- Carries wires and an encoder ring back through a hollow motor, turning with the joint's output.
- Positions run along the axis from the bottom of its seat in the output flange.
- Flange seat: 17 mm bore, 0 to 5.8, in aluminium.
- A rubber seal lip runs on it near 7.5, turning at 3,000 rpm relative to it, with grease on one side.
- Motor shaft round it: 19 mm bore, also 3,000 rpm relative to it.
- Ball bearing, 17 mm bore, from 87.9 to 91.9.
- Encoder ring, 17 mm bore, from 91.9 to 101.4, held by an M2 set screw at 99.6. It must not turn.
- A plastic wire tube 14 mm across passes through. After fitting, its end is flared out over the axle's encoder end.
- 4,500 needed a year.

The seal decides the surface. At 3,000 rpm its lip rubs at π × 17 mm × 50 /s = 2.7 m/s, so the axle is 42CrMo4 tube, turned, hardened to at least 45 HRC and then ground outside to Ra 0.2 to 0.8 µm. Left as supplied, at about 30 HRC, it would soon wear a groove under the lip.

It is 16.98 mm across and bored 14 mm. That leaves a 1.5 mm wall and 1 mm of air to the spinning motor shaft. One plain diameter from end to end suits flange, seal, bearing and ring alike, and can be ground in one plunge of a wide wheel, which leaves no spiral to pump grease past the lip.

The length is 101.85 mm, just past the encoder ring. A flat 3 mm long and 0.3 mm deep takes the set screw, so the ring is clocked and the screw's burr can't jam it. The flange end is bonded in its seat; the bond cures with the far end in its bearing, which lines the two up. Both ends are chamfered outside for entry, and the bore by 0.4 mm at the encoder end, where the wire tube flares. That end goes in through the seal, so thin tape covers the flat until it is past the lip, which its edges could cut.

The model, in FreeCAD:

```python
"""Large axle. z runs toward the encoder end; the bottom of the flange seat, from which the brief counts, is at z = -63.85."""

from math import dist

import FreeCAD as App
import Part
from FreeCAD import Vector

face = -65.35  # output face
deck = 15  # top of the motor's barrel
axle_d, axle_bore = 17, 14  # hollow axle
SLIP = 0.02
AXLE_TOP = 23
HUB_SCREW_ANGLE = 180
HUB_SCREW_AT = 20.7
AXLE_FLAT = (3, 0.3)


def outline(*corners):
    """Half section of a round piece as (r, z), from corners (diameter, z) or (diameter, z, chamfer)."""
    spots, points = [(c[0] / 2, c[1]) for c in corners], []
    for k, (corner, p) in enumerate(zip(corners, spots)):
        sides = (spots[k - 1], spots[(k + 1) % len(spots)])
        points += [tuple(a + (b - a) * corner[2] / dist(p, q) for a, b in zip(p, q)) for q in sides] if len(corner) > 2 else [p]
    return points


def half_section(points):
    corners = [Vector(r, 0, z) for r, z in points]
    return Part.Face(Part.makePolygon(corners + corners[:1]))


AXLE_STOP = 1.5
AXLE_EDGE = 0.4


def axle_outline():
    """Carries the wires and the output encoder's ring back through the motor. It is ground for the inner seal, and its bond cures with its far end in its bearing"""
    z0, z1, d = face + AXLE_STOP, deck + AXLE_TOP, axle_d - SLIP
    return outline((axle_bore, z0), (d, z0, 0.3), (d, z1, 0.3), (axle_bore, z1, AXLE_EDGE))


def axle_flat():
    """Where the magnet ring's set screw bears."""
    corner = Vector(axle_d / 2 - AXLE_FLAT[1], -axle_d / 2, deck + HUB_SCREW_AT - AXLE_FLAT[0] / 2)
    box = Part.makeBox(1, axle_d, AXLE_FLAT[0], corner)
    box.rotate(Vector(0, 0, 0), Vector(0, 0, 1), HUB_SCREW_ANGLE)
    return box


axle = half_section(axle_outline()).revolve(Vector(0, 0, 0), Vector(0, 0, 1), 360)

result = axle.cut(axle_flat())
Part.show(result)
```
